A robot arm's round base column rises through a hole in the deck of an assembly cell. This part closes the gap, so that no dropped screw falls through.

- The column has a cylindrical seat, 156 mm in diameter and 10 mm high. Below it a ledge widens to 161 mm.
- Above the seat, after a 1 mm gap, turns a turret 160 mm in diameter. The part must not drag on it.
- The deck is 10 mm thick, level with the seat, and has a 180 mm hole. Its two halves are closed round the arm after the part is on.
- A 4 mm hole for a gauge pin opens at mid-height of the seat. With the deck open, a fitter must be able to uncover it by hand.
- Indoors, 5 to 40 °C, with traces of grease.
- 1,500 a year.

The part has to hold itself on a plain seat, give way to the deck's edge and come off by hand, so I make it an elastic ring. NBR stands the grease, and 1,500 a year justify a simple two-plate press mould.

The bore is 153.6 mm. On the 156 mm seat it is stretched by 1.6%, which grips without glue. To reach the gauge hole, the fitter pushes the ring down over the 161 mm ledge, a stretch of about 5%.

The outside is moulded at 178 mm. Stretching carries it out to about 180, so it just fills the hole. The height is 10 mm, equal to the seat, which leaves the 1 mm gap under the turret free. Both outer edges are rounded by 4.5 mm. The deck halves then slide on without catching, and only a 1 mm band at mid-height meets the hole.

CAD program (build123d, mm):

```python
"""Deck ring."""

from build123d import *

RING_SEAT_R, RING_R, RING_H, RING_STRETCH = 78, 89, 10, 1.2  # the rubber ring closes the hole in the cell's deck, which is left out

with BuildPart() as trim:
    with BuildSketch(Plane.XZ) as section:
        with Locations((RING_SEAT_R - RING_STRETCH, 0)):
            Rectangle(RING_R - RING_SEAT_R + RING_STRETCH, RING_H, align=Align.MIN)
        fillet(section.vertices().group_by(Axis.X)[-1], 4.5)
    revolve(axis=Axis.Z)

result = trim.part
```
